For transport a fork truck lifts the robot by two box-tube pockets on its column. The right-hand pocket needs two identical hangers, and this is one of them; that makes 800 a year.

Each hanger has its own flat pad on the column, with two M12 threads, one 35 mm above the other. Measure from the lower thread. The pocket lies level, 180 mm wide and 90 mm high, with its near side parallel to the pad. Its underside is 62 mm up and its top 152 mm up. The tube's outer corners have a radius of 12 mm. It stays on the robot for good.

The robot weighs 1,285 kg. Shared evenly by four hangers that is 3.2 kN each, pushing up in the middle of the pocket's width.

A flat bar between pad and pocket does the job. It is laser-cut from 20 mm S235, welded to the pocket's near side and painted with it.

It is 50 mm wide and 172 mm long, with round ends. The lower end takes two holes of 14.5 mm, which give the M12 screws some play for weld distortion. The upper end ends 5 mm below the pocket's top, so the bar overlaps the tube by 85 mm. Between the tube's rounded corners 66 mm of this lie against its flat side for welding. The upper screw's head stays 18 mm clear of the pocket.

The load acts 100 mm out from the middle of the bar and bends it with about 315 N m. At the upper hole 35.5 mm of width remain, which see 133 N/mm². At this thickness S235 yields at 225. An uneven lift that puts 1.7 times the even share on one hanger would use this up, so a trial lift has to prove it.

CAD program (OpenSCAD, mm):

```openscad
// Short strap, lying flat. y points up the bar, with the lower thread at y = 405; the face at z = 0 lies on the pad.

$fn = 96;

POCKET_Z = 512;
STRAP = [50, 20, 14.5];  // width, thickness, bolt hole
RIGHT_BOLTS = [405, 440];
eps = 0.01;

module short_strap() {
    difference() {
        linear_extrude(STRAP[1])
            hull()
                for (y = [RIGHT_BOLTS[0], POCKET_Z + 15])
                    translate([0, y]) circle(d = STRAP[0]);
        for (y = RIGHT_BOLTS)
            translate([0, y, -eps]) cylinder(d = STRAP[2], h = STRAP[1] + 2 * eps);
    }
}

short_strap();
```
